Design the hub of a driven wheel for an indoor serving robot; 400 are needed a year.
- Datum: the outer face of the shaft bearing's inner ring (17 mm across), with outward positive. The hub must bear on this ring.
- Shaft: 12 mm, ending at +24.5 mm with an M4 thread in its end. A 4 x 4 x 18 mm key lies from +4 to +22 mm and stands 1.5 mm proud.
- A fixed bearing cover surrounds the shaft: bore 23 mm, outer face at +2 mm. Its screw heads, 7 mm across on a 46 mm circle, reach +6 mm.
- A polyurethane tread, 106 mm across, is moulded onto the hub from +9 to +39 mm. It needs at least 5 mm of thickness.
- The end screw, with a washer 22 mm across and 3 mm thick, must not stand out past the tread.
- Loads: 4.7 N m of drive torque, 530 N radial and 100 N sideways.

Turned from aluminium 6061-T6, with rim, recess and bore cut in one chucking so that the tread runs true to the shaft.

The inner end steps down twice. A 17 mm nose, 3 mm long, passes through the cover's bore and meets only the bearing's inner ring. The 26 mm boss behind it starts 1 mm clear of the cover and stays inside the screw heads.

The bore is 25 mm long, half a millimetre longer than the shaft reaches. The end washer therefore clamps the hub and not the shaft.

Drive torque puts 4.7 / 0.006 = 783 N on the key. Over 14 mm of straight flank, 1.5 mm high, that is 37 MPa, far below the alloy's yield.

The 94 mm rim leaves 6 mm for the tread. An 80 mm recess, 14 mm deep, hides washer and screw head and leaves a 7 mm rim wall. Six 14 mm holes take about 40 g out of the 16 mm web.

CAD program (FreeCAD, mm):

```python
"""Wheel hub. z counts outward from the tread's inner edge, so the brief's datum lies at z = -9."""

import math
import FreeCAD as App
import Part
from FreeCAD import Vector

wheel_w = 30
hub_d = 94
bearing_bore = 12
key_w = 4
hub_keyway = 7.8
hub_nose = 9
hub_boss_d = 26
hub_web = 16
hub_recess_d = 80
hub_hole_d = 14
hub_hole_r = 28


def circle_of(radius, count, start=0):
    return [(radius * math.cos(math.radians(start + 360 * k / count)), radius * math.sin(math.radians(start + 360 * k / count))) for k in range(count)]


def turned(profile):
    """The solid of an outline of (radius, z)."""
    points = [Vector(x, 0, z) for x, z in profile]
    face = Part.Face(Part.makePolygon(points + points[:1]))
    return face.revolve(Vector(0, 0, 0), Vector(0, 0, 1), 360)


seat_r = bearing_bore / 2
hub_nose_r, hub_nose_l = 8.5, 3
hub_hole_at = circle_of(hub_hole_r, 6)

r = hub_d / 2
hub = turned([(seat_r, -hub_nose), (hub_nose_r, -hub_nose), (hub_nose_r, hub_nose_l - hub_nose), (hub_boss_d / 2, hub_nose_l - hub_nose), (hub_boss_d / 2, 0), (r, 0), (r, wheel_w),
              (hub_recess_d / 2, wheel_w), (hub_recess_d / 2, hub_web), (seat_r, hub_web)])
keyway = Part.makeBox(key_w, hub_keyway, hub_nose + hub_web, Vector(-key_w / 2, -hub_keyway, -hub_nose))
holes = [Part.makeCylinder(hub_hole_d / 2, hub_web, Vector(x, y, 0)) for x, y in hub_hole_at]
hub = hub.cut([keyway] + holes).removeSplitter()

result = hub
Part.show(result)
```
